- Lies between four guide rods and the lid of a suction bell, and carries the release valve. Datum: the tool's axis; x forward, y left.
- Rods: 20 mm, standing on top at x ±75, y ±58. M8 screws come up through lid and plate into them. Springs of 27 mm press down round the rods.
- Lid: a flat disc, 244 mm across, with two 25 mm air openings at x 92, y ±16. Both must stay open to the valve.
- Valve: foot 46 x 110 mm, centred at x 113, with a step 68 mm wide that reaches back to x 74 over the openings; held by two M6 screws at x 120, y ±45 that reach 8 mm below its foot.
- A hose fitting with a 38 mm collar stands on the lid at x 0, y -94.
- Load: 500 N through the rods.
- 200 a year.

The outline comes from what stands on the plate and beside it. Toward the front it runs to x 137, so that the valve's foot, which ends at 136, is carried whole. Its half width is 73 mm, which leaves 2 mm to the collar of the hose fitting. At the back it stops at x -95, past the springs.

One slot, 25 mm wide and 57 long, opens both of the lid's air holes to the valve. Two separate holes would leave a web of only 7 mm between them. The rods' screws pass through 9 mm holes, and the valve's two M6 threads are cut straight into the plate.

I choose 15 mm of 6061-T6: the screws clamp it flat on the lid, so 500 N hardly bend it, and it stays light on a moving head. All edges are upright, so laser cutting makes the shape and only the threads follow.

The model, in CadQuery:

```python
"""Carrier plate."""

import cadquery as cq

CLEAR = {3: 3.4, 4: 4.5, 5: 5.5, 6: 6.6, 8: 9, 10: 11, 12: 13.5, 16: 17.5, 20: 22}


def grid(long, wide, x=0, y=0):
    """The corners of a rectangle, or two points if one side is 0."""
    return sorted({(x + i * long / 2, y + j * wide / 2) for i in (-1, 1) for j in (-1, 1)})


DECK = 15
RODS = grid(150, 116)
VENTS = grid(0, 32, 92)
VENT_D = 25
VALVE_SCREWS = grid(0, 90, 120)

(vent_x, vent_low), (_, vent_high) = VENTS

carrier = (
    cq.Workplane("XY")
    .center(21, 0)
    .rect(232, 146)
    .extrude(DECK)
    .edges("|Z")
    .fillet(8)
    .faces(">Z")
    .workplane(origin=(0, 0, DECK))
    .pushPoints([(vent_x, (vent_low + vent_high) / 2)])
    .slot2D(vent_high - vent_low + VENT_D, VENT_D, 90)
    .cutThruAll()
    # holes
    .pushPoints(RODS)
    .hole(CLEAR[8])
    # valve screws
    .pushPoints(VALVE_SCREWS)
    .hole(6)
)

result = carrier
```
